This piece closes the outer side of a toy robot's left drive pod.

Measure x outward from the seam, y rearward and z up from the floor, in mm.

1. The inner half has arcs of 11.2 at (y, z) = (-33.5, 13.2), 11.8 at (34.2, 13.8) and 14 at (7.5, 29.3), and a 1.2 lip inside the seam. Its screw wells end at x 4 on the first two centres. Its floor under the gears, 21.8 wide about y 7, runs on past the seam to x 5.6 and needs a gap in this shell's floor.
2. A 24 mm tyre fills x 6 to 12 at (7, 12) and must reach the floor. Its 2 mm axle ends at x 14.5 and brings 20 N.
3. Idlers, 9.4 across and 6 wide, straddle the seam at (-30.5, 4.7) and (30, 6.2); their 2 mm pins end at x 12.
4. The gear cover's face is at x 5.6. In a sideways fall the motor pushes it out at (-6.8, 22.3) and (-17.9, 17.8).
5. A top strip 20.6 wide and a toe cap 16.6 wide straddle the seam, with flanges reaching 3.2 and 3.0 under the outline.
6. Nothing beyond x 18.3. Make 200,000 yearly.

The shell shows on the robot's outside and also holds one end of every wheel pin. ABS, injection moulded at 1.8 mm wall, does both.

The axle ends in a blind hole of 2.05 mm, so it can't walk out. Of the 2.35 mm of pin in the hole, the lead-in takes 0.3 and the pin's chamfer 0.2, so 20 N presses at 20 / (2 x 1.85) = 5.4 MPa, which is low for ABS. The idler pins have blind holes too.

Two ribs stand 0.2 mm off the gear cover, at the places where the motor pushes. They stay clear in normal use and catch the cover in a fall.

Notches in the seam let strip and toe cap through. Five 3 mm pegs sit 0.1 mm behind their flanges and trap them without screws. Further slots open the floor for tyre and idlers.

Two posts run in to x 4 and take screws from the inner side, so no screw shows here. Outside are a raised frame and two slotted mock hubs, reaching x 17.7.

CAD program (FreeCAD, mm):

```python
"""Pod outer left."""

import math
import FreeCAD as App
import Part
from FreeCAD import Vector

WALL = 1.8
THIN_WALL = 1.5
RIB = 1.1
CORE_DRAFT = 0.5  # ribs, posts and wells
PLAY = 0.1
RUN = 0.15  # side gap between the wheel and the axle's boss
LAP_H = 1.2  # half lap in the seams
PILOT_D = 1.8
POST_D = 4.4
HUB_Y, HUB_Z, NOSE_R = 33.5, 13.2, 11.2
APEX = (7.5, 29.3, 14)
TAIL = (34.2, 13.8, 11.8)
POD = [(-HUB_Y, HUB_Z, NOSE_R), TAIL, APEX]
HUBS = [POD[0][:2], TAIL[:2]]
TREAD_X, PANEL_X, FRAME_X, HUB_X = 14.1, 15.8, 16.6, 17.7
POD_ROOM_X = PANEL_X - WALL
HUB_D, HUB_BEVEL = 12.4, 1.2
HUB_SLOT_W, HUB_SLOT_DEPTH, HUB_SLANT = 1.7, 0.6, 47
TREAD_EDGE, FRAME_FOOT, FRAME_TOP = 1.1, (1.5, 5.2), (2.7, 3.7)  # the frame's outer and inner edge, in from the tread
FRAME_TAB = [(13.5, 3.4), (16, 5.3), (32.5, 5.3), (35, 3.4)]  # along the front slope, and in from it
POD_JOINT_X = 4  # where the shells' screw wells meet their posts
STRIP_W = 20.6
STRIP_Y = 37.4
STRIP_Z = (19, 46)
STRIP_R = 2.2
STRIP_FLANGE = (2.1, 3.2)  # depth under the tread
TOE_W = 16.6
TOE_H = 17.2
TOE_R = 2.4
TOE_TILT = 18
TOE_FLANGE = (8.2, 9.15)
PEG_D, PEG_X, STRIP_PEGS, TOE_PEGS = 3, 8.5, (4, 6), (-30, 30)  # pegs behind strip and toe cap
TYRE_D = 24
TYRE_W = 6
TYRE_X = 6
AXLE, CROWN = (7, TYRE_D / 2), (9, 28.7)
AXLE_D, AXLE_L = 2, 28
PIN_FOOT_X = -13.5
PIN_BOSS_D = 4
WHEEL_SLOT = 22
LID_X, LID_T = 4.2, 1.4
MOTOR_TILT = 22
MOTOR_GAP = 12
LID_RIBS = (5, 17)
LID_RIB_L, BACKING_GAP = 8, 0.2  # the outer shell backs the lid behind its ribs, so that the motor stays seated in a fall
IDLER_D, IDLER_W, IDLER_PIN_L = 9.4, 6, 24
IDLER_LIFT = 1.5  # the rear pair stands higher, so the tyres still bear with the front pair on an edge of 2.4
IDLERS = [(-30.5, IDLER_D / 2), (30, IDLER_D / 2 + IDLER_LIFT)]


def sin(angle):
    return math.sin(math.radians(angle))


def cos(angle):
    return math.cos(math.radians(angle))


def tan(angle):
    return math.tan(math.radians(angle))


def polar(centre, radius, angle):
    return centre[0] + radius * cos(angle), centre[1] + radius * sin(angle)


def bearing(a, b):
    return math.degrees(math.atan2(b[1] - a[1], b[0] - a[0]))


def level(axis, height):
    """The sketch plane across an axis. Its coordinates are (y, z) for X and (x, y) for Z."""
    if axis == "X":
        return App.Placement(Vector(height, 0, 0), App.Rotation(Vector(1, 1, 1), 120))
    return App.Placement(Vector(0, 0, height), App.Rotation())


def outline(circles, inset=0.0):
    """Arcs and tangents round (u, v, radius) circles, anticlockwise."""
    rings = [(u, v, r - inset) for u, v, r in circles]
    runs = []
    for a, b in zip(rings, rings[1:] + rings[:1]):
        out = bearing(a, b) - math.degrees(math.acos((a[2] - b[2]) / math.dist(a[:2], b[:2])))
        runs.append((polar(a, a[2], out), polar(b, b[2], out), out))
    edges = []
    for ring, (_, start, before), (end, onward, out) in zip(rings, runs[-1:] + runs, runs):
        middle = polar(ring, ring[2], before + (out - before) % 360 / 2)
        edges.append(Part.Arc(Vector(*start, 0), Vector(*middle, 0), Vector(*end, 0)).toShape())
        edges.append(Part.LineSegment(Vector(*end, 0), Vector(*onward, 0)).toShape())
    return Part.Wire(edges)


def oblong(u0, u1, v0, v1, r=0.3):
    return [(u0 + r, v0 + r, r), (u1 - r, v0 + r, r), (u1 - r, v1 - r, r), (u0 + r, v1 - r, r)]


def slot(a, b, width):
    return [(*a, width / 2), (*b, width / 2)]


def barrel(width, v0, v1, r):
    """An oblong whose ends bulge by a degree, for a window that lies across a seam."""
    a, b, c, d = oblong(-width / 2, width / 2, v0, v1, r)
    bulge = (width / 2 - r) * tan(1)
    return [a, (0, v0 + 2 * r - bulge, 2 * r), b, c, (0, v1 - 2 * r + bulge, 2 * r), d]


def grown(circles, by):
    return [(u, v, r + by) for u, v, r in circles]


def tapered(axis, circles, *rows):
    """The outline lofted through (height, inset) rows."""
    wires = [outline(circles, inset).transformed(level(axis, height).toMatrix()) for height, inset in rows]
    return Part.makeLoft(wires, True, True)


def drafted(circles, tip, root, angle=CORE_DRAFT):
    """A rib or a pocket along X: true to its outline at the tip, wider at the root."""
    return tapered("X", circles, (tip, 0), (root, -abs(tip - root) * tan(angle)))


def turned(at, *rows):
    """A body of revolution along X through (height, diameter) rows."""
    y, z = at
    corners = [Vector(rows[0][0], y, z), *[Vector(height, y + d / 2, z) for height, d in rows], Vector(rows[-1][0], y, z)]
    profile = Part.Face(Part.makePolygon(corners + corners[:1]))
    return profile.revolve(Vector(0, y, z), Vector(1, 0, 0), 360)


def post(at, tip, root, d=POST_D, angle=CORE_DRAFT):
    return turned(at, (tip, d), (root, d + 2 * abs(tip - root) * tan(angle)))


def bore(at, mouth, floor, d, taper=0.0):
    """A cored hole with a lead-in."""
    return turned(at, (mouth - 0.05, d + 0.7), (mouth + 0.3, d), (floor, d - taper))


def pilot(at, mouth, floor):
    """The hole for a tapping screw."""
    return bore(at, mouth, floor, PILOT_D, 2 * (floor - mouth) * tan(CORE_DRAFT))


def bush(at, mouth, floor, d):
    """The seat of a pin or axle, true to size at its floor."""
    taper = 2 * (floor - mouth) * tan(CORE_DRAFT)
    return bore(at, mouth, floor, d + taper, taper)


def within(skin, *features):
    """Ribs and posts, trimmed where they run into a wall."""
    return [solid for feature in features for solid in feature.common(skin).Solids]


FRONT_SLOPE = bearing(POD[0], APEX) + math.degrees(math.asin((APEX[2] - NOSE_R) / math.dist(POD[0][:2], APEX[:2])))
REAR_SLOPE = 180 - bearing(TAIL, APEX) + math.degrees(math.asin((APEX[2] - TAIL[2]) / math.dist(TAIL[:2], APEX[:2])))
TOE = App.Placement(Vector(0, -HUB_Y, HUB_Z), App.Rotation(Vector(1, 0, 0), 90 + TOE_TILT))
POD_FLOOR = HUB_Z - NOSE_R


def on_front_slope(along, depth):
    return polar(polar(HUBS[0], NOSE_R - depth, 90 + FRONT_SLOPE), along, FRONT_SLOPE)


def on_rear_slope(along, depth):
    return polar(polar(TAIL, TAIL[2] - depth, 90 - REAR_SLOPE), along, 180 - REAR_SLOPE)


def by_motor(back, up):
    """A place so far behind the crown's axis along the motor, and so far above the motor's axis."""
    return polar(polar(CROWN, back, 180 + MOTOR_TILT), up, 90 + MOTOR_TILT)


def pod_room(wall=WALL):
    lean = TREAD_X * tan(1)
    return tapered("X", POD, (-2, wall - 2 * tan(1)), (TREAD_X - wall + 0.3, wall + lean), (PANEL_X - wall, wall + lean + 1.5))


def pod_skin():
    """Tread, raised frame, sunk panel and two mock hubs, slotted like screw heads."""
    skin = drafted(grown(POD, -TREAD_X * tan(1)), TREAD_X, 0, 1)
    skin = skin.makeFillet(TREAD_EDGE, [e for e in skin.Edges if e.BoundBox.XMin > TREAD_X - 0.01])
    frame = tapered("X", POD, (TREAD_X - 0.3, FRAME_FOOT[0]), (FRAME_X - 0.4, FRAME_TOP[0] - 0.5), (FRAME_X, FRAME_TOP[0]))
    skin = skin.fuse(frame).removeSplitter()
    skin = skin.cut(tapered("X", POD, (PANEL_X, FRAME_FOOT[1]), (FRAME_X + 0.1, FRAME_TOP[1])))
    tab = [(*on_front_slope(along, depth), 0.4) for along, depth in FRAME_TAB]
    skin = skin.fuse(tapered("X", tab, (PANEL_X - 0.1, -0.9), (FRAME_X, 0))).removeSplitter()
    for hub, slant in zip(HUBS, (-HUB_SLANT, HUB_SLANT)):
        boss = turned(hub, (PANEL_X - 0.1, HUB_D), (HUB_X - HUB_BEVEL, HUB_D - 0.2), (HUB_X, HUB_D - 0.2 - 2 * HUB_BEVEL))
        skin = skin.fuse(boss).removeSplitter()
        groove = slot(polar(hub, -HUB_D / 2, slant), polar(hub, HUB_D / 2, slant), HUB_SLOT_W)
        skin = skin.cut(drafted(groove, HUB_X - HUB_SLOT_DEPTH, HUB_X + 0.1, 15))
    return skin


def strip_plan():
    return barrel(STRIP_W, -STRIP_Y, STRIP_Y, STRIP_R)


def toe_plan():
    return barrel(TOE_W, -TOE_H / 2, TOE_H / 2, TOE_R)


def pod_openings():
    """Notches in the seam for strip, toe cap and wheels."""
    cuts = [
        tapered("Z", grown(strip_plan(), PLAY), (STRIP_Z[0], 0), (STRIP_Z[1], 0)),
        tapered("Z", grown(toe_plan(), PLAY), (3.5, 0), (13, 0)).transformed(TOE.toMatrix()),
    ]
    for (y, _), ahead in zip(IDLERS, (3, 0.3)):  # the front one runs into the toe cap's
        cuts.append(drafted(oblong(y - IDLER_D / 2 - ahead, y + IDLER_D / 2 + 0.3, -1, 6), IDLER_W / 2 + 0.2, -2, 1))
    cuts.append(drafted(oblong(AXLE[0] - WHEEL_SLOT / 2, AXLE[0] + WHEEL_SLOT / 2, -1, 4.6), TYRE_X + TYRE_W + 0.4, -2, 1))
    return cuts


def pod_fittings():
    """Pegs behind strip and toe cap, and the idlers' bosses."""
    root, depth = POD_ROOM_X + 0.5, STRIP_FLANGE[1] + PLAY + PEG_D / 2
    pegs = [on_front_slope(STRIP_PEGS[0], depth), (APEX[0], APEX[1] + APEX[2] - depth), on_rear_slope(STRIP_PEGS[1], depth)]
    pegs += [polar(HUBS[0], TOE_FLANGE[0] - PLAY - PEG_D / 2, 180 + TOE_TILT + a) for a in TOE_PEGS]
    parts = [post(at, PEG_X, root, PEG_D) for at in pegs]
    parts += [drafted(slot((y, z), (y, POD_FLOOR), PIN_BOSS_D), IDLER_W / 2 + 0.2, root) for y, z in IDLERS]
    return within(pod_room(0.6), *parts)


def idler_bores():
    return [bush(at, IDLER_W / 2 + 0.2, IDLER_PIN_L / 2 + 0.2, AXLE_D + 0.05) for at in IDLERS]


def motor_ribs():
    """The outlines of the ribs that back the gear cover where the motor pushes on it."""
    return [slot(*[by_motor(MOTOR_GAP + along, way * LID_RIB_L / 2) for way in (-1, 1)], RIB) for along in LID_RIBS]


def make_pod_outer_left():
    shell = pod_skin().cut(pod_room())
    shell = shell.cut(tapered("X", POD, (-1, WALL / 2 - 0.05), (LAP_H + PLAY, WALL / 2)))  # rebate
    shell = shell.cut(pod_openings()).removeSplitter()
    for hub in HUBS:
        shell = shell.cut(turned(hub, (POD_ROOM_X - 0.1, 8.6), (HUB_X - HUB_SLOT_DEPTH - THIN_WALL, 7.6)))
        shell = shell.fuse(post(hub, POD_JOINT_X, HUB_X - 1)).removeSplitter()
        shell = shell.cut(pilot(hub, POD_JOINT_X, HUB_X - HUB_SLOT_DEPTH - THIN_WALL))
    shell = shell.multiFuse(pod_fittings()).removeSplitter()
    shell = shell.cut(idler_bores())
    backing = [drafted(rib, LID_X + LID_T + BACKING_GAP, POD_ROOM_X + 0.5) for rib in motor_ribs()]  # backing of the gear lid
    shell = shell.multiFuse(backing).removeSplitter()
    axle_boss = TYRE_X + TYRE_W + RUN
    shell = shell.fuse(post(AXLE, axle_boss, POD_ROOM_X + 0.5)).removeSplitter()
    shell = shell.cut(bush(AXLE, axle_boss, PIN_FOOT_X + AXLE_L + 2 * PLAY, AXLE_D + 0.05))
    return shell.removeSplitter()


result = make_pod_outer_left()
Part.show(result)
```
